- At each end of a robot's track, two hydraulic buffers catch a runaway carriage. This part holds them up against the blow.
- It stands on a steel base plate, 200 mm across the track and 110 mm along it. Datum: the middle of that plate's top.
- Buffer axes: 135 mm up, 35 mm to either side, pointing along the track.
- Each buffer is 63 mm across, has a flat back and an M10 stud, and pushes with up to 18 kN.
- The blow is rare, but the part must stay straight after it.
- Indoors; 200 a year.

Two buffers at 18 kN push with 36 kN, 135 mm above the base. This is plain bending, so one thick plate does the job without ribs, which would only add pieces and welds.

The plate is 35 mm thick S355. It is 140 mm wide behind the buffers, which backs both 63 mm bodies fully, and widens to 200 mm over the lowest 28 mm. The wide foot uses the whole base plate for its weld. The weakest section is just above that foot: 36,000 × 107 / (140 × 35² / 6) = 135 MPa, well below yield. At the weld line the wider foot brings it down to 119 MPa.

The top ends at 167 mm, level with the buffers, and its corners are cut off where nothing bears on them. Two M10 threads run through the thickness for the studs. The outline is cut from plate, tumbled, and welded to its base.

The part in FreeCAD (millimetres):

```python
"""Stop upright, lying on its back: y points up from the base plate's top, and the buffers bear on the face at z = 35.

It stands in the middle of the base plate, so the brief's datum is at (0, 0, 17.5).
"""

import FreeCAD as App
import Part
from FreeCAD import Vector

DOWN = Vector(0, 0, -1)
SIDES = (-1, 1)


def mirrored(half):
    return half + [(-x, y) for x, y in reversed(half)]


def at_z(z, spots):
    return [Vector(x, y, z) for x, y in spots]


STOP_T = 35
STOP = [(100, 0), (100, 28), (70, 28), (70, 149), (52, 167)]  # half of the upright
STOP_BUFFERS = [(side * 35, 135) for side in SIDES]
STOP_HOLES = [Part.makeCylinder(10 / 2, STOP_T, p, DOWN) for p in at_z(STOP_T, STOP_BUFFERS)]  # M10, through


def plate(points, thick, holes):
    """A flat piece on z = 0."""
    corners = at_z(0, points)
    face = Part.Face(Part.makePolygon(corners + corners[:1]))
    return face.extrude(Vector(0, 0, thick)).cut(holes)


result = plate(mirrored(STOP), STOP_T, STOP_HOLES)
Part.show(result)
```
